The gear room in a robot's wrist is open on one side, for assembly and for setting the gears. This part closes it.

Datum: the rear gear's axis, on the housing's machined face. The front gear's axis lies 94 mm ahead.

- The face's outline is two arcs, 74 mm in radius about the rear axis and 64 mm about the front one, joined by tangents. The opening has radii of 56 and 51 mm about the same axes.
- A hard paper gasket, 0.5 mm thick, lies on the face.
- The ends of the turning shafts reach to 1 mm below the face.
- A bracket stands on the same face, from 70 mm to one side of the line between the axes.
- It must hold grease in and keep water out at IP67, 1 m deep.
- It rides at the end of the arm, so grams count.
- 3,000 a year, opened at overhauls.

Water at 1 m presses with only 0.01 MPa, so strength is no issue. What matters is that the cover stays flat between its screws and squeezes the gasket evenly.

I take 4.76 mm sheet of 5052-H32, a third of the weight of steel and good against coolant. Twelve M5 screws run round the rim, none more than 50 mm from the next. They sit near the middle of the land, which is 18 mm wide at the rear and 13 mm at the front. Tighten them to 5 N m, about 5 kN each: that presses 150 MPa under the heads, where the sheet yields at about 190. The full 12 kN of a class 12.9 screw would press 360 MPa and sink the heads into it.

The outline follows the housing, 232 × 148 mm overall, and so clears the bracket by about 1 mm. The inside stays flat: with the gasket, the shaft ends turn 1.5 mm below it.

A flat piece with round holes is laser cut and tumbled. Powder coating covers the outside, with the seal face masked.

CAD program (FreeCAD, mm):

```python
"""Wrist cover.

The origin is on the rear gear's axis, and x points to the front one. z = 0 is the seal face, which lies on the gasket, 0.5 mm outside the housing's machined face; z points outward.
"""

import math
import FreeCAD as App
import Part
from FreeCAD import Vector


def circle(d, angles, x=0):
    return [Vector(x + d / 2 * math.cos(math.radians(a)), d / 2 * math.sin(math.radians(a)), 0) for a in angles]


def grid(xs, ys):
    return [Vector(x, y, 0) for x in xs for y in ys]


SIDE_GEAR = {"module": 2, "teeth": 47}
SIDE_SHAFT = SIDE_GEAR["module"] * SIDE_GEAR["teeth"]
SIDE_CASE = {"rear": 74, "front": 64}
COVER = 4.76
COVER_SPOTS = circle(2 * SIDE_CASE["rear"] - 18, (90, 135, 180, 225, 270)) + circle(2 * SIDE_CASE["front"] - 14, (-100, -50, 0, 50, 100), SIDE_SHAFT)
COVER_SPOTS += grid((42,), (-61.5, 61.5))
COVER_BOLT_SIZE = 5


def link(r0, r1, long):
    """Two circles, at the origin and at x = long, and the tangents between them."""
    c = (r0 - r1) / long
    s = math.sqrt(1 - c * c)
    a, b = ([Vector(x + r * c, side * r * s, 0) for side in (1, -1)] for x, r in ((0, r0), (long, r1)))
    return Part.Face(Part.Wire([
        Part.Arc(a[0], Vector(-r0, 0, 0), a[1]).toShape(),
        Part.LineSegment(a[1], b[1]).toShape(),
        Part.Arc(b[1], Vector(long + r1, 0, 0), b[0]).toShape(),
        Part.LineSegment(b[0], a[0]).toShape(),
    ]))


CLEARANCE = {3: 3.4, 4: 4.5, 5: 5.5, 6: 6.6, 8: 9, 10: 11, 12: 13.5, 16: 17.5, 20: 24}


def side_case():
    return link(SIDE_CASE["rear"], SIDE_CASE["front"], SIDE_SHAFT)


plate = side_case().extrude(Vector(0, 0, COVER))
holes = [Part.makeCylinder(CLEARANCE[COVER_BOLT_SIZE] / 2, COVER + 2, p - Vector(0, 0, 1)) for p in COVER_SPOTS]

result = plate.cut(holes)
Part.show(result)
```
